- A plate bracing the leaning right wall of a display figure's body to its floor, at the rear. Visitors see it as the vented side of an appliance bay.
- Datum: the floor's underside at the foot of the wall's outer face; x inward, z up.
- Wall: leans 6° inward. Its 12 mm rear lip is riveted to the plate at (11.7, 44.0) and (19.5, 118.6). The inside of the lip's bend ends 2.4 mm from the wall's outer face.
- Floor: 1.5 mm thick with a 1.5 mm inside bend radius, level to x 93, then falling 12°. Its lip is riveted at (33, 8.5), (77, 8.5) and (111.4, 4.8).
- The plate lies flat against the inside of both lips.
- Load: 100 N sideways on the wall, 210 mm up, half of it taken here.
- Yearly need: one.

Half of 100 N at 210 mm is 10.5 N m. The two wall rivets are 75 mm apart, so each sees about 140 N in shear, or 20 MPa in a 3 mm rivet. A 1.2 mm plate of stainless 430 is enough, cut by laser with one fold.

Its lower edge starts 3.5 mm above the floor's underside, 0.5 mm clear of the floor's bend, and follows the 12° fall. The wall edge leans with the wall and keeps 0.3 mm clear of its bend.

The plate rises to 144 mm, past the upper wall rivet. Nothing else holds its inner edge, so a 12 mm flange, 124 mm long, is folded inward there. It starts above a step that leaves the floor free.

Eight upright slots, 4 x 15 mm in four pairs, give the vented look. The wall and floor have their rivet holes from the blank; the plate's are drilled through them with the plate clamped in place.

The part in FreeCAD (millimetres):

```python
"""Rear cheek. Here x is the brief's x - 155, y is the brief's z + 120, and z points into the body from the face on the lips."""

import FreeCAD as App
import Part
from FreeCAD import Vector
import math

RIVET_HOLE = 3.2
HIP_Z = 120
SHEET, BEND_R = 1.2, 1.2
FLOOR_T = 1.5  # also its inside radius; it carries the right wall to the leg
LIP = 12
RIVET_IN = 7
RIGHT_X = -155
RIGHT_LEAN = 6
KINK_X = -62
FLOOR_FALL = 12
LIP_RIVET_UP = 8.5
BAY_END_X, BAY_STEP_X, BAY_STEP_Z, BAY_TOP_Z = -16, -32, 140, 264
BAY_WALL_RIVETS, BAY_FLOOR_RIVETS, BAY_SLOPE_RIVET = (45, 120), (-122, -78), 17
SLOT_W, SLOT_L, SLOT_PAIR = 4, 15, 10
REAR_SLOTS = [(x, z) for x in (-106, -64) for z in (210, 234)]


def setback(angle, t=SHEET, r=BEND_R):
    """From the start of a bend to its sharp outside corner."""
    return (r + t) * math.tan(math.radians(angle / 2))


SQUARE = setback(90)
RIGHT_WALL = App.Placement(Vector(RIGHT_X, HIP_Z, 0), App.Rotation(Vector(0, 0, 1), -RIGHT_LEAN))
FLOOR = App.Placement(Vector(KINK_X, HIP_Z, 0), App.Rotation())
SLOPE = App.Placement(Vector(KINK_X, HIP_Z, 0), App.Rotation(Vector(0, 0, 1), -FLOOR_FALL))
BAY_RIVETS = [*(RIGHT_WALL.multVec(Vector(RIVET_IN, h, 0)) for h in BAY_WALL_RIVETS),
              *(FLOOR.multVec(Vector(x - KINK_X, LIP_RIVET_UP, 0)) for x in BAY_FLOOR_RIVETS),
              SLOPE.multVec(Vector(BAY_SLOPE_RIVET, LIP_RIVET_UP, 0))]


def outline(corners):
    """A closed outline through (u, v, radius) corners."""
    points = [Vector(u, v, 0) for u, v, r in corners]
    bends = []
    for i, p in enumerate(points):
        r = corners[i][2]
        if r == 0:
            bends.append((p, p, p))
            continue
        back = (points[i - 1] - p).normalize()
        ahead = (points[(i + 1) % len(points)] - p).normalize()
        half = back.getAngle(ahead) / 2
        reach = r / math.tan(half)
        middle = p + (back + ahead).normalize() * (r / math.sin(half) - r)
        bends.append((p + back * reach, middle, p + ahead * reach))
    edges = []
    for i, (start, middle, end) in enumerate(bends):
        if corners[i][2] > 0:
            edges.append(Part.Arc(start, middle, end).toShape())
        edges.append(Part.LineSegment(end, bends[(i + 1) % len(bends)][0]).toShape())
    return Part.Face(Part.Wire(edges))


def flange(start, height, t=SHEET, r=BEND_R):
    """The section of a square flange that folds up from a web at start; height is measured from the sharp outside corner."""
    def at(x, z):
        return start + Vector(x, 0, z)

    c = math.sqrt(0.5)
    out = r + t
    return Part.Face(Part.Wire([
        Part.Arc(at(0, 0), at(out * c, out - out * c), at(out, out)).toShape(),
        Part.LineSegment(at(out, out), at(out, height)).toShape(),
        Part.LineSegment(at(out, height), at(r, height)).toShape(),
        Part.LineSegment(at(r, height), at(r, out)).toShape(),
        Part.Arc(at(r, out), at(r * c, out - r * c), at(0, t)).toShape(),
        Part.LineSegment(at(0, t), at(0, 0)).toShape(),
    ]))


def slot(x, y):
    """A cutter for an upright slot centred on (x, y)."""
    w, h = SLOT_W / 2, (SLOT_L - SLOT_W) / 2
    a, b = Vector(x + w, y - h, -1), Vector(x + w, y + h, -1)
    c, d = Vector(x - w, y + h, -1), Vector(x - w, y - h, -1)
    wire = Part.Wire([
        Part.LineSegment(a, b).toShape(),
        Part.Arc(b, Vector(x, y + h + w, -1), c).toShape(),
        Part.LineSegment(c, d).toShape(),
        Part.Arc(d, Vector(x, y - h - w, -1), a).toShape(),
    ])
    return Part.Face(wire).extrude(Vector(0, 0, SHEET + 2))


def wall_x(z):
    return RIGHT_X + SQUARE + 0.3 + (z - HIP_Z) * math.tan(math.radians(RIGHT_LEAN))


low, end = HIP_Z + 2 * FLOOR_T + 0.5, BAY_END_X - SQUARE
toe = low - (BAY_STEP_X - KINK_X) * math.tan(math.radians(FLOOR_FALL))
corners = [(wall_x(low), low, 1), (KINK_X, low, 10), (BAY_STEP_X, toe, 2), (BAY_STEP_X, BAY_STEP_Z, 3), (end, BAY_STEP_Z, 0),
           (end, BAY_TOP_Z, 0), (wall_x(BAY_TOP_Z), BAY_TOP_Z, 1)]

plate = outline(corners).extrude(Vector(0, 0, SHEET))
lip = flange(Vector(end, BAY_STEP_Z, 0), LIP).extrude(Vector(0, BAY_TOP_Z - BAY_STEP_Z, 0))
plate = plate.fuse(lip).removeSplitter()

cutters = [slot(x + dx, z) for x, z in REAR_SLOTS for dx in (-SLOT_PAIR / 2, SLOT_PAIR / 2)]
cutters += [Part.makeCylinder(RIVET_HOLE / 2, SHEET + 2, p - Vector(0, 0, 1)) for p in BAY_RIVETS]

result = plate.cut(cutters)
Part.show(result)
```
